On top of a robot's mast sits an open steel box with router and cameras. Its lid must keep rain out and carry a satellite terminal. 300 a year.

Datum: centre of the box's floor, x across, y rearward, z up.

- Box: 170 (x) by 290 mm outside, top edge at z = 66. M4 nuts in both long sides at y = ±95, z = 54.
- Cameras, 28 mm across, on the front and rear faces at x = 40, z = 32. An aerial, 40 mm across, on the rear face at x = -10, z = 30.
- Terminal: 176 x 296 mm, 0.9 kg, on four rubber feet tapped M4 from below, at x = ±60, y = ±110. Its cable goes down at x = -45, y = 85 through a grommet for a 12 mm hole.

The lid is lifted off together with the terminal. Weight up here makes the mast sway.

Height and sway ask for a light lid, and 0.9 kg on four feet is a small load, so 1.5 mm 5052 aluminium will do. It is laser-cut and folded down on all four sides, over the outside of the box, so that rain runs off past the joint.

The flanges differ because their neighbours do. The long sides reach 21.5 mm down to z = 46, to take the M4 screws at z = 54. Front and rear stop at z = 56, which clears the aerial's edge at z = 50 and the cameras' at z = 46.

The top has four 4.5 mm holes for the screws into the terminal's feet and a 12 mm hole for the cable's grommet. The terminal is slightly larger than the lid and shelters these holes. All four flanges have 0.3 mm of play on the box. At 170 mm apart inside, just the box's width, the long ones would bind with paint on both, so they stand 170.6 mm apart; the screws draw them in.

Folding alone would not keep rain out at the corners. Each would have an open notch of 3.5 x 3.5 mm, which reaches just past the inside of the box's 1.5 mm walls. So the long flanges run on below their bends to y = ±146.8, the front and rear ones fill the width between them, and the corners are welded shut, up to the top, and dressed to the round of the bends.

CAD program (build123d, mm):

```python
"""Head lid."""

from build123d import *

CLEAR = {3: 3.2, 4: 4.5, 5: 5.5, 6: 6.6, 8: 9, 10: 11}  # clearance holes
SKIN = 1.5
PLAY = 0.3  # between the box and each flange, for the paint
GROMMET_HOLE = 12
HEAD_SIZE = (170, 290, 66)
HEAD_SCREW_Y = (-95, 95)
HEAD_SCREW_H = 54
DISH_FEET = (120, 220)
DISH_LEAD = (-45, 85)


def corners(size):
    return [(i * size[0] / 2, j * size[1] / 2) for i in (-1, 1) for j in (-1, 1)]


def rounded_block(width, length, height, top, radius):
    """Hangs down from z = top; its upper edges are rounded as the bends are."""
    with BuildPart() as block:
        with Locations((0, 0, top)):
            Box(width, length, height, align=(Align.CENTER, Align.CENTER, Align.MAX))
        fillet(block.edges().group_by(Axis.Z)[-1], radius)
    return block.part


def drills(plane, spots, d, depth):
    """Round holes through what lies within depth of the plane."""
    with BuildPart() as holes:
        with BuildSketch(plane):
            with Locations(*spots):
                Circle(d / 2)
        extrude(amount=depth, both=True)
    return holes.part


w, l, h = HEAD_SIZE
inside_w, inside_l, depth = w + 2 * PLAY, l + 2 * PLAY, 20 + 2 * SKIN
with BuildPart() as lid:  # folded from one sheet; the corners are welded shut and dressed
    add(rounded_block(inside_w + 2 * SKIN, inside_l + 2 * SKIN, depth, h + 2 * SKIN, 2 * SKIN))
    add(rounded_block(inside_w, inside_l, depth, h + SKIN, SKIN), mode=Mode.SUBTRACT)
    with Locations((0, 0, h - 10)):  # front and rear stop above the cameras and the aerial
        Box(inside_w, 2 * l, depth, align=(Align.CENTER, Align.CENTER, Align.MAX), mode=Mode.SUBTRACT)
    add(drills(Plane.YZ, [(y, HEAD_SCREW_H) for y in HEAD_SCREW_Y], CLEAR[4], w), mode=Mode.SUBTRACT)
    add(drills(Plane.XY.offset(h), corners(DISH_FEET), CLEAR[4], 4), mode=Mode.SUBTRACT)
    add(drills(Plane.XY.offset(h), [DISH_LEAD], GROMMET_HOLE, 4), mode=Mode.SUBTRACT)

result = lid.part
```
